Where a robot's forearm turns in the elbow, this ring holds the shaft seal that keeps grease in and swarf out. All distances are from the flat front of the elbow's aluminium barrel, which is Ø134 with a Ø112 bore and twelve M4 threads on Ø122. A Ø90 shaft comes out of the bore and ends 13 mm ahead, where a Ø88 neck goes on. The seal is a standard 90 × 110 × 10 mm and must run true to the shaft. Inside the bore, screw heads reach to 8 mm behind the front; ahead, tools need the space beyond 20 mm. Load is only the seal's drag. Plan for 1,500 rings a year.

The seal has to be centred on the shaft, and the barrel's bore is the truest thing at hand. So the ring gets a spigot of 111.9 mm that enters the bore by 3 mm. It is a round part with close diameters, which I turn from both ends in 6061-T6; it is light and expands with the barrel. The shaft seal closes only the inside of the ring; through a dry flat joint with the barrel, grease would creep out. So the ring goes on with a bead of liquid sealant round the spigot, on the 2.8 mm of flat inside the screw holes. Whoever takes the ring off must clean both faces and lay a new bead.

The Ø110 seat starts 1.5 mm ahead of the barrel's front, behind it a lip of Ø93 stops the seal and clears the shaft by 1.5 mm. The ring ends at 17 mm, short of the tool space, and shelters the seal by 5.5 mm.

Between the seat and the outside there are only 12 mm for the screws. Notches 9 mm wide, milled in from the rim, sink the heads and leave 1.5 mm of wall to the seal. A long bevel toward the front takes off the outer corner.

The model, in CadQuery:

```python
"""Seal ring. Its axis is z, which points ahead; the barrel's flat front is at z = 204."""

import cadquery as cq

CLEAR = {3: 3.4, 4: 4.5, 5: 5.5, 6: 6.6, 8: 9, 10: 11}  # ISO 273 clearance holes

UNIT_FLANGE = 110
BARREL_X = 204  # the flat joint; it gets a bead of liquid sealant inside the screws
BARREL_R = 67
RING_X = 221
UNIT_ROOM = UNIT_FLANGE + 2
RING_SCREWS = (122 / 2, 15, 360, 12)  # radius, start angle, angle, count
J4_SEAL = (90, 110, 10)
RING_SCREW_X = 214

start = BARREL_X - 3
edge = 0.8
bevel = (10, 3)  # across and along, in place of the last outer chamfer
spigot_r = (UNIT_ROOM - 0.1) / 2
bore_r = 93 / 2
bore_end = BARREL_X + 1.5
seal_r = J4_SEAL[1] / 2

outside = [
    (spigot_r - edge, start),
    (spigot_r, start + edge),
    (spigot_r, BARREL_X),
    (BARREL_R - edge, BARREL_X),
    (BARREL_R, BARREL_X + edge),
    (BARREL_R, RING_X - bevel[1]),
    (BARREL_R - bevel[0], RING_X),
]
inside = [
    (bore_r + edge, start),
    (bore_r, start + edge),
    (bore_r, bore_end - edge),
    (bore_r + edge, bore_end),
    (seal_r, bore_end),
    (seal_r, RING_X - edge),
    (seal_r + edge, RING_X),
]

blank = (
    cq.Workplane("XZ")
    .polyline(outside + inside[::-1])
    .close()
    .revolve(360, (0, 0), (0, 1))
)

# notch for a screw, open to the outside
screw_r, *spread = RING_SCREWS
notches = (
    cq.Workplane("XY", origin=(0, 0, RING_SCREW_X))
    .polarArray(1.1 * screw_r, *spread)
    .slot2D(0.2 * screw_r + 9, 9)
    .extrude(20)
)

# screw holes
holes = (
    cq.Workplane("XY", origin=(0, 0, RING_SCREW_X))
    .polarArray(*RING_SCREWS)
    .circle(CLEAR[4] / 2)
    .extrude(-(RING_SCREW_X - BARREL_X + 0.5))
)

result = blank.cut(notches).cut(holes)
```
